In a robot's base, twelve motor leads rise through the middle of a turning joint full of grease. A fixed guard must separate the two. Heights count up from the underside of the base's ceiling.

- Base: a 60 mm bore, from 0 to 21 mm.
- Rotary seal: turns with the joint, has a lip for a 60 mm shaft, and stands at 170 to 178 mm.
- Gears and housing turn round the guard with a 66 mm bore.
- A cap that turns with the joint begins at 182 mm.
- A bought cable bush with a 54 mm spigot goes into the lower end.
- The guard is fitted from below, before the joint is lowered on.
- Speed: 210 deg/s. No load but the seal's drag.
- Quantity: 300 a year.

The seal decides most of this part: it needs a smooth, round surface of 60 mm that runs true to the base. I turn the tube from C45 and grind it outside. Left soft, at about 200 HB, it would let the lip wear a groove; a seal's track wants 45 HRC. So before the tube is ground, it is induction hardened from 168 to 176 mm, where the lip runs, to at least 50 HRC and about 1 mm deep. With the 54 mm bore for the bush, the wall is 3 mm, enough for a guard that carries no load.

The lowest 18 mm measures 60.08 mm and is pressed into the base's bore. Everything above 21 mm is 59.95 mm, so the long end slides through the bore freely and only the last stretch presses. A step between the two, even with half its height chamfered, would begin 0.015 mm wider than the bore, and shave it. So the 3 mm between them are tapered, from 60.08 mm at 18 mm to 59.95 mm at 21 mm. A collar of 68 x 5 mm under the ceiling stops the tube at the right height.

The top ends at 181 mm. That is 3 mm past the seal and 1 mm short of the turning cap. The 66 mm bore round it leaves 3 mm all round. A 1 mm chamfer at the top would lead the tube into the bore, but is too small for the seal lip. It narrows the end by 2 mm, to 57.95 mm, where a 60 mm seal wants about 4 mm, and the lip can fold as the joint is lowered on. So the top has a taper of just under 30 degrees instead, from 59.95 mm at 177.5 mm to 56 mm at the end. The bore's edge there is broken by only 0.3 mm, which leaves a flat end 0.7 mm wide. The lip runs near 172 mm, clear of the taper.

The model, in CadQuery:

```python
"""Cable tube."""

import cadquery as cq

REDUCER_1_FACE = 83  # height from the seat of the case's flange
BASE_CEILING = 236
TURRET_Z = 340
DECK_Z = 418
TUBE_D, TUBE_BORE, TUBE_TOP = 60, 54, DECK_Z - 1  # guards the harness in axis 1

BASE_SEAT = TURRET_Z - REDUCER_1_FACE
PRESSED, TUBE_END = BASE_SEAT - BASE_CEILING, TUBE_TOP - BASE_CEILING
COLLAR_R, PRESS_R, SLIDE_R, BORE_R = (TUBE_D + 8) / 2, (TUBE_D + 0.08) / 2, (TUBE_D - 0.05) / 2, TUBE_BORE / 2
PRESS_LEAD, SEAL_LEAD, SEAL_LEAD_D = 3, 3.5, 56  # tapers that lead the pressed stretch into the base, and the seal's lip over the top
# The half section (radius, height). The lip's track, from 168 to 176, is induction hardened before it is ground
CABLE_TUBE = [(COLLAR_R - 1, -5), (COLLAR_R, -4), (COLLAR_R, -1), (COLLAR_R - 1, 0), (PRESS_R, 0), (PRESS_R, PRESSED - PRESS_LEAD), (SLIDE_R, PRESSED), (SLIDE_R, TUBE_END - SEAL_LEAD), (SEAL_LEAD_D / 2, TUBE_END),
              (BORE_R + 0.3, TUBE_END), (BORE_R, TUBE_END - 0.3), (BORE_R, -4), (BORE_R + 1, -5)]

result = cq.Workplane("XZ").polyline(CABLE_TUBE).close().revolve(360, (0, 0, 0), (0, 1, 0))
```
